In a walking robot the knee drive sits high in the thigh. This link carries its motion down to a lever on the shin.

- It joins two parallel 12 mm pins, 253 mm apart, and swings on both.
- At each end it runs in a slot 13 mm wide.
- With the knee on its folded stop, at 137.5°, the line between the pins passes 15.6 mm in front of the centre of a 25 mm shaft, about 50 mm above the lower pin. On its straight stop, at −2.5°, it passes 19.9 mm in front of a 30 mm hub, 48 mm below the upper pin. The link must touch neither.
- Load: up to 18.6 kN, pull or push, with the knee folded to 135°.
- No lubrication in service; open to room dust.
- Build rate: 60 a year.

A straight bar can't do this. With 18 mm of depth centred on the pin line it would reach to 6.6 mm from the shaft's centre, and the shaft's radius is 12.5. So the bar is bowed 7 mm forward between its eyes. Its back edge then lies only 2 mm behind the pin line and clears the shaft by 1.1 mm at the very end of travel. That is without load. A pull flattens the bow, and 18.6 kN brings the edge about 1.2 mm nearer the shaft. At 135° the gap is 3.3 mm, so 2.1 mm remain; on the stop nothing would. Past 135° the drive must therefore be held to half that pull, which takes up 0.7 mm.

The bow costs bending. In the 12 × 18 mm section, 18.6 kN gives 86 MPa direct and 201 MPa from the 7 mm offset, 287 MPa together; a push deepens the bow and brings it nearer 380. That calls for 7075-T6, which yields near 480. Sideways buckling as a pinned strut comes at about 28 kN.

The 12 mm thickness leaves 0.5 mm on each side in the slots. The eyes are 25 mm across and bored 14.02 mm for dry composite bushes with a 1 mm wall, so nobody has to grease them. It is milled from plate, with 30 mm radii where the back edge runs into the eyes.

The model, in CadQuery:

```python
"""Knee coupler. Bowed forward, to pass the knee shaft when the knee is folded."""

import math
import cadquery as cq

THIGH = 400
LEAD_IN = 0.5
KNEE_DRIVE_Z = -147
COUPLER = THIGH + KNEE_DRIVE_Z
COUPLER_W, COUPLER_H, COUPLER_BOW, EYE_R = 12, 18, 7, 12.5
KNEE_PIN = 12
BUSH_WALL = 1
KNEE_BUSH_SEAT = KNEE_PIN + 2 * BUSH_WALL + 0.02  # oversize, so that m6 pins run free


def polar(r, degrees, x=0, y=0):
    return x + r * math.cos(math.radians(degrees)), y + r * math.sin(math.radians(degrees))


def tangent(first, second):
    """The direction in which a belt's run from one wheel to the next faces."""
    (u0, v0, r0), (u1, v1, r1) = first, second
    return math.degrees(math.atan2(v1 - v0, u1 - u0) - math.acos((r0 - r1) / math.hypot(u1 - u0, v1 - v0)))


def belt(plane, wheels):
    """The outline of a belt laid anticlockwise round wheels (u, v, radius); a negative radius makes a hollow."""
    normals = [tangent(*pair) for pair in zip(wheels, wheels[1:] + wheels[:1])]
    sketch = cq.Workplane(plane)
    for k, (u, v, r) in enumerate(wheels):
        sweep = (normals[k] - normals[k - 1]) % 360 - 360 * (r < 0)
        start, middle, end = (polar(r, normals[k - 1] + sweep * t, u, v) for t in (0, 0.5, 1))
        sketch = sketch.lineTo(*start) if k else sketch.moveTo(*start)
        sketch = sketch.threePointArc(middle, end)
    return sketch.close()


w, half = COUPLER_W / 2, COUPLER_H / 2
coupler = belt("YZ", [(0, 0, EYE_R), (-COUPLER_BOW, -35, half), (-COUPLER_BOW, 35 - COUPLER, half), (0, -COUPLER, EYE_R),
                      (half - COUPLER_BOW + 30, 35 - COUPLER, -30), (half - COUPLER_BOW + 30, -35, -30)]).extrude(w, both=True)

# Bores with a lead-in
coupler = (
    coupler.copyWorkplane(cq.Workplane("YZ", origin=(w, 0, 0)))
    .pushPoints([(0, 0), (0, -COUPLER)])
    .cskHole(KNEE_BUSH_SEAT, KNEE_BUSH_SEAT + 2 * LEAD_IN, 90)
)

result = coupler
```
